- Underside of a six-legged walking robot's body; 5 a year.
- Datum: body centre, x left, y rear, mm.
- Six leg servos stand on it: axes (±62, ±120) facing 45° outward, (±100, 0) facing straight out.
- From each axis, outward positive: a raised face 44.2 × 24, corners R3, centred at −10.1, reaches 3.25 below the seat. M2.5 screws: −29.8, −12.8, 4.2, by ±15.
- Leg brackets swing ±95°, 6.4 below the seat; their 28-wide end passes 21.8 from the axis.
- M3 screws: power board (±32, −63), (±32, −15); battery frame (±29, 20), (±26, 84), (−42, 20).
- Board plugs, pulled by hand from below: rows y −63 and −15, x ±26.
- Front panel tabs: 9 × 4.76 at (±11, −94).
- Battery tail, gripped by hand: y 120.
- Landing: 30 N, 4 N m at one servo, shared with another plate 29 above.

The plate has to join six servos and still let hands in. I rout it from 2 mm phenolic laminate. With 2.5 mm screw heads that leaves 1.9 mm to the swinging brackets.

Each servo gets an arm 40 mm wide. At 95° the bracket's corner then clears the edge by 0.5 mm. The arm ends 15 mm beyond the axis with R11 corners, inside the bracket's sweep. The windows have 0.2 mm of play round the raised faces, and their R3 corners suit a cutter. The panel's tabs are square, so their slots get 2.6 mm corner reliefs.

A hatch of 56 × 82 mm leaves 15 mm for fingers before and behind the plug rows. It is the costly feature: beside it, where the waist is 84 mm wide, only 14 mm of plate remains on each side, and about 11 mm at the front pair of board screws. I would watch those strips first in landing tests.

The R45 notch at the rear leaves 15 mm of the battery's tail to grip.

The part in CadQuery (millimetres):

```python
"""Lower plate."""

from math import cos, radians, sin
import cadquery as cq

CORNER_X, CORNER_Y, CORNER_ANGLE, MIDDLE_X = 62, 120, 45, 100
HIPS = {  # place and heading of each swing axis
    "front left": (CORNER_X, -CORNER_Y, -CORNER_ANGLE),
    "middle left": (MIDDLE_X, 0, 0),
    "rear left": (CORNER_X, CORNER_Y, CORNER_ANGLE),
    "front right": (-CORNER_X, -CORNER_Y, 180 + CORNER_ANGLE),
    "middle right": (-MIDDLE_X, 0, 180),
    "rear right": (-CORNER_X, CORNER_Y, 180 - CORNER_ANGLE),
}
CLEAR = {2: 2.2, 2.5: 2.7, 3: 3.2}
TAB_PLAY = 0.3
SERVO_NOSE = 12
FACE_TAIL = 32.2
FACE_W = 24
LUG_X, LUG_Y, LUG_PITCH = -12.8, 15, 17
SIDE_LUGS = [(LUG_X + i * LUG_PITCH, s * LUG_Y) for i in (-1, 0, 1) for s in (1, -1)]
ABS_T = 4.76
PLATE_T, ARM_W, ARM_TIP, ARM_R = 2, 40, 15, 11
WAIST_W, WAIST_R, SHOULDER_R, NOTCH_R = 84, 30, 35, 45
WINDOW_PLAY, WINDOW_R = 0.2, 3
PANEL_Y = -94
PANEL_TAB_X = 11
PANEL_TAB_W = 9
RELIEF_D, RELIEF_INSET = 2.6, 0.7
HATCH, HATCH_R = (56, 82), 4  # under the hub, with 15 of finger room before and behind its plugs
TRAY_Y = 5
NOSE_EAR = (29, 15)
MOUTH_EAR = (26, 79)
SLEEVE_EAR_X = -42
TRAY_SCREWS = [(s * x, y) for x, y in (NOSE_EAR, MOUTH_EAR) for s in (1, -1)] + [(SLEEVE_EAR_X, NOSE_EAR[1])]
HUB_Y = -39
HUB_HOLES = [(sx * 32, sy * 24) for sx in (1, -1) for sy in (1, -1)]


def corners_at(body, points):
    return body.edges("|Z").filter(
        lambda e: any(abs(e.Center().x - x) + abs(e.Center().y - y) < 0.01 for x, y in points)
    )


def chassis_corners():
    """Corners of a chassis plate's rear left quarter, each with its radius."""
    c, s = cos(radians(CORNER_ANGLE)), sin(radians(CORNER_ANGLE))
    tip_x, tip_y, half = CORNER_X + ARM_TIP * c, CORNER_Y + ARM_TIP * s, ARM_W / 2
    outer, inner = (tip_x + half * s, tip_y - half * c), (tip_x - half * s, tip_y + half * c)
    return [
        (MIDDLE_X + ARM_TIP, half, ARM_R),
        (WAIST_W / 2, half, WAIST_R),
        (WAIST_W / 2, outer[1] - (outer[0] - WAIST_W / 2) * s / c, SHOULDER_R),
        (*outer, ARM_R),
        (*inner, ARM_R),
        (0, inner[1] - inner[0] * s / c, NOTCH_R),
    ]


def chassis_outline():
    quarter = chassis_corners()
    rear = quarter + [(-x, y, r) for x, y, r in reversed(quarter[:-1])]
    return rear + [(-x, -y, r) for x, y, r in rear]


SERVO_SEATS = [cq.Location((x, y, 0), (0, 0, heading)) for x, y, heading in HIPS.values()]
WINDOW_X = (SERVO_NOSE - FACE_TAIL) / 2
WINDOW = (SERVO_NOSE + FACE_TAIL + 2 * WINDOW_PLAY, FACE_W + 2 * WINDOW_PLAY)
PANEL_SLOTS = [(s * PANEL_TAB_X, PANEL_Y) for s in (1, -1)]
PANEL_SLOT = (PANEL_TAB_W + TAB_PLAY, ABS_T + TAB_PLAY)
PANEL_RELIEFS = [(x + sx * (PANEL_SLOT[0] / 2 - RELIEF_INSET), y + sy * (PANEL_SLOT[1] / 2 - RELIEF_INSET)) for x, y in PANEL_SLOTS for sx in (1, -1) for sy in (1, -1)]
LOWER_HOLES = [(x, HUB_Y + y) for x, y in HUB_HOLES] + [(x, TRAY_Y + y) for x, y in TRAY_SCREWS]

outline = chassis_outline()
plate = cq.Workplane("XY").polyline([c[:2] for c in outline]).close().extrude(PLATE_T)
for radius in (ARM_R, WAIST_R, SHOULDER_R, NOTCH_R):
    plate = corners_at(plate, [c[:2] for c in outline if c[2] == radius]).fillet(radius)

window = (
    cq.Workplane("XY", origin=(WINDOW_X, 0, 0))
    .rect(*WINDOW)
    .extrude(PLATE_T)
    .edges("|Z")
    .fillet(WINDOW_R)
)
lugs = cq.Workplane("XY").pushPoints(SIDE_LUGS).circle(CLEAR[2.5] / 2).extrude(PLATE_T)
servo = window.union(lugs).val()
for seat in SERVO_SEATS:
    plate = plate.cut(cq.Workplane(obj=servo.moved(seat)))

hatch = (
    cq.Workplane("XY", origin=(0, HUB_Y, 0))
    .rect(*HATCH)
    .extrude(PLATE_T)
    .edges("|Z")
    .fillet(HATCH_R)
)
plate = plate.cut(hatch)

result = (
    plate.faces(">Z")
    .workplane(origin=(0, 0, PLATE_T))
    .pushPoints(PANEL_SLOTS)
    .rect(*PANEL_SLOT)
    .cutThruAll()
    .pushPoints(PANEL_RELIEFS)  # corner reliefs
    .circle(RELIEF_D / 2)
    .cutThruAll()
    .pushPoints(LOWER_HOLES)
    .circle(CLEAR[3] / 2)
    .cutThruAll()
)
```
